Ten live screws, at up to 400 V, sit in holes in the flat back of a circuit breaker that is screwed against a steel panel, and something must close those holes for good. Measured from the centre of the 107 x 165 mm back, six holes of 8.2 mm lie at x 0 and ±35, y ±62, and four of 6.2 mm at x ±12.8, y -16.5 and 9.2. The panel screws' 5.4 mm holes at (±17.5, ±63) must stay open, the back can be recessed by up to 0.5 mm, and 60,000 breakers are built a year.

One sheet over all ten holes is quicker to fit than ten plugs. I choose self-adhesive polyester film, 0.35 mm thick, which lies below the back's surface in a 0.45 mm recess. The breaker then still sits flat on its panel.

The sheet is 90 x 144 mm with 2 mm corners. Four notches, 10 mm wide and open at the ends, clear the panel screws. Open notches leave no narrow bridge across the end to tear when the sheet is peeled from its backing.

At least 5.9 mm of film surrounds every live hole, and 8.4 mm lies between a hole and the nearest notch. A steel-rule die cuts the whole outline in one stroke.

CAD program (FreeCAD, mm):

```python
"""Back sheet."""

import FreeCAD as App
import Part
from FreeCAD import Vector

PITCH = 35
SIDES = (-1, 1)
CORNERS = [(i, j) for i in SIDES for j in SIDES]
MOUNTS = [(i * PITCH / 2, j * 63) for i, j in CORNERS]  # M4 panel screws on 35 x 126
BACK_T = 0.35


def pad(w, h, t, at=(0, 0), r=0):
    """A w x h plate of thickness t, centred on at; r rounds its upright edges."""
    box = Part.makeBox(w, h, t, Vector(at[0] - w / 2, at[1] - h / 2, 0))
    if r:
        box = box.makeFillet(r, [e for e in box.Edges if e.BoundBox.ZLength > t / 2])
    return box


sheet = pad(90, 144, BACK_T, r=2)
notches = [pad(10, 21, BACK_T, p, 1) for p in MOUNTS]

result = sheet.cut(notches).removeSplitter()
Part.show(result)
```
